- Closes the far end of a vacuum manifold and leads process gas into it from a needle valve.
- Datum: the manifold tube's end face and axis. The tube is 30 mm outside and 27 mm inside, in weldable stainless.
- The valve has a compression fitting for 9.53 mm tube, in line with the manifold. The floor of its socket is 42 mm from the datum. Its nut is 16 mm long and must slide back while the valve is fitted.
- Nothing else supports the valve, which weighs some 0.2 kg and is turned by hand.
- Gas at 0.2 bar, up to about 40 litres a minute; otherwise vacuum of 1e-3 Pa.
- 20 a year.

I make cap and gas stub in one piece, turned from 304L bar, so there is one weld to the manifold and none at the root of the stub, where the valve's weight bends it.

The cap is 30 mm across, like the tube, and 4 mm thick, with its outer edge rounded to 2.5 mm. A spigot, 26.6 mm across and 2 mm long, centres it in the tube for welding.

The stub is 9.53 mm, the size the ferrules grip, and ends 42 mm out, on the socket's floor. That leaves 38 mm clear of the cap, so the nut can slide back behind the ferrule. Its bore is only 5 mm: the wall of 2.3 mm stands up to the ferrules and to a hand on the valve.

The model, in CadQuery:

```python
"""Manifold end."""

import cadquery as cq

EDGE = 0.3
SLIP_FIT = 0.1
MANIFOLD_D, MANIFOLD_BORE, MANIFOLD_L, MANIFOLD_END_T = 30, 27, 218, 4
MANIFOLD_SPIGOT = 2
GAS_TUBE_D, GAS_TUBE_BORE = 9.53, 5  # 3/8 inch tube
NEEDLE_AT = 274
FITTING_FLOOR = 14

spigot = cq.Workplane("XY").circle(MANIFOLD_BORE / 2 - 2 * SLIP_FIT).extrude(-MANIFOLD_SPIGOT)

tube = (
    cq.Workplane("XY")
    .circle(GAS_TUBE_D / 2)
    .extrude(NEEDLE_AT - FITTING_FLOOR - MANIFOLD_L)
    .faces(">Z")
    .edges()
    .chamfer(EDGE)
)

end = (
    cq.Workplane("XY")
    .circle(MANIFOLD_D / 2)
    .extrude(MANIFOLD_END_T)
    .faces(">Z")
    .edges()
    .fillet(2.5)
    .union(spigot)
    .union(tube)
    .faces(">Z")
    .workplane(origin=(0, 0, 0))
    .hole(GAS_TUBE_BORE)
)

result = end
```
